- Holds one corner of a drone's lowest circuit board above the deck, and keeps motor vibration from it.
- Datum: the deck's top face, on the axis of an M3 screw that comes up through it.
- As delivered, the screw stands 3 mm above the deck and nothing else holds the part on. The customer later fits a longer M3 screw through part and board.
- Board components begin 3.5 mm from the screw's axis.
- A battery strap about 2 mm thick runs between deck and board.
- The next deck is 25 mm up, and the boards need 18 mm of that.
- Must insulate.
- 2,000 a year.

A soft, insulating sleeve suits this, so I cut it from TPU tube. A plain length needs no mould.

The bore is 2.7 mm, 0.3 mm under the screw, so the sleeve grips the 3 mm of thread that reaches it and stays on in the box. The longer screw turns through the same bore. An outside diameter of 6 mm leaves a 1.65 mm wall and stays 0.5 mm inside the nearest components.

The height must lie between the strap's 2 mm and the 7 mm that the boards leave free. At 5 mm, the strap has 3 mm to spare and the boards get 20 mm. How much vibration it takes out depends on the boards' mass and is to be tested.

CAD program (FreeCAD, mm):

```python
"""Stack spacer. A plain soft sleeve, which insulates and damps the lowest board. The long screws that come with the boards take the short ones' place."""

import FreeCAD as App
import Part
from FreeCAD import Vector

SPACER_D, SPACER_H, SPACER_BORE = 6, 5, 2.7  # the soft bore grips an M3 screw

sleeve = Part.makeCylinder(SPACER_D / 2, SPACER_H)
bore = Part.makeCylinder(SPACER_BORE / 2, SPACER_H + 2, Vector(0, 0, -1))

result = sleeve.cut(bore)
Part.show(result)
```
